How deep a sprue picker's arm dives is set by a stop that a fitter clamps anywhere on the arm's guide rail. It comes down on a shock absorber.

- Datum: the rail's centre line on the arm's face. The rail is 15 mm wide and 12.5 mm high; the face is 46 mm wide.
- A ball track runs in a groove along each flank, 6.2 mm wide and 1.2 mm deep, with its middle 5 mm below the rail's top. It must not be pressed.
- A loose brass shoe protects the near flank: 4 mm thick, 10.8 mm high, 38 mm long. Pressure goes into two 6.2 mm seats on its back, 25 mm apart, level with the track.
- The absorber's 18 mm cap is centred 45 mm to the near side and 2 mm in front of the arm's face.
- On the far side, a cylinder begins 31 mm from the centre line.
- Impact: up to 1 kN along the rail.
- Quantity: 300 a year.

The stop must grip the rail without touching its tracks, and reach sideways to the absorber. A block 36 mm wide and 38 mm high straddles the rail. Its slot is 19.3 mm wide, for the rail and the shoe with 0.3 mm of play. Two M6 screws press on the shoe's seats and pull the block's other wall against the far flank.

The near wall is only 6.2 mm thick, so each screw has about one diameter of thread. That is why the part is steel, C45; aluminium threads would wear with every resetting.

A striker 12 mm high runs out to 55 mm and covers the absorber's cap. Where it leaves the block it is 22.5 mm deep, so 1 kN at 27 mm gives 27,000 / 540 = 50 MPa.

The back stays 1.5 mm off the arm's face, so moving the stop doesn't scratch it. It is milled from bar and nickel plated.

CAD program (OpenSCAD, mm):

```openscad
// Depth stop. Straddles the rail; two screws press a shoe against the rail's flank, and the striker meets the down absorber.
//
// The origin is 17 mm behind the arm's face, in line with the rail's middle and at half the stop's height. x points to the rear, y to the far side, z up along the rail.

$fn = 96;
eps = 0.01;

RAIL = [15, 12.5];
BLOCK_HEIGHT = 24;
ARM_SECTION = [34, 46];
ARM_FACE = -ARM_SECTION[0] / 2;
BLOCK_SEAT = ARM_FACE - BLOCK_HEIGHT;
STOP_HALF = 18;
STOP_HEIGHT = 19;
STOP_BACK = -18.5;
STRIKER_HALF = 6;
STRIKER_END = -55;
STRIKER_FACE = -9;
SHOE = [10.8, 4];
GROOVE_X = ARM_FACE - RAIL[1] + 5;
STOP_FLOOR = ARM_FACE - RAIL[1] - 0.05;
STOP_SEAT = [-RAIL[0] / 2 - SHOE[1] - 0.3, RAIL[0] / 2];
SCREW_D = 6;
SCREW_Z = 12.5;
CORNER_R = 2;

// A rectangle with rounded corners.
module panel(u, v, r) {
    offset(r = r)
        translate([u[0] + r, v[0] + r])
            square([u[1] - u[0] - 2 * r, v[1] - v[0] - 2 * r]);
}

module block(x, y, z) {
    translate([x[0], y[0], z[0]])
        cube([x[1] - x[0], y[1] - y[0], z[1] - z[0]]);
}

// The stop and its striker, seen along x.
module profile() {
    panel([-STOP_HALF, STOP_HALF], [-STOP_HEIGHT, STOP_HEIGHT], CORNER_R);
    panel([STRIKER_END, 0], [-STRIKER_HALF, STRIKER_HALF], CORNER_R);
}

difference() {
    translate([BLOCK_SEAT, 0, 0])
        rotate([90, 0, 90])
            linear_extrude(STRIKER_FACE - BLOCK_SEAT)
                profile();

    block([STOP_BACK, 0], [-ARM_SECTION[1] / 2 - 6, 30], [-30, 30]);
    block([STOP_FLOOR, 0], STOP_SEAT, [-30, 30]);

    // Tapped holes for the shoe's screws
    for (side = [-1, 1])
        translate([GROOVE_X, -STOP_HALF - eps, side * SCREW_Z])
            rotate([-90, 0, 0])
                cylinder(d = SCREW_D, h = STOP_HALF + STOP_SEAT[0] + 2 * eps);
}
```
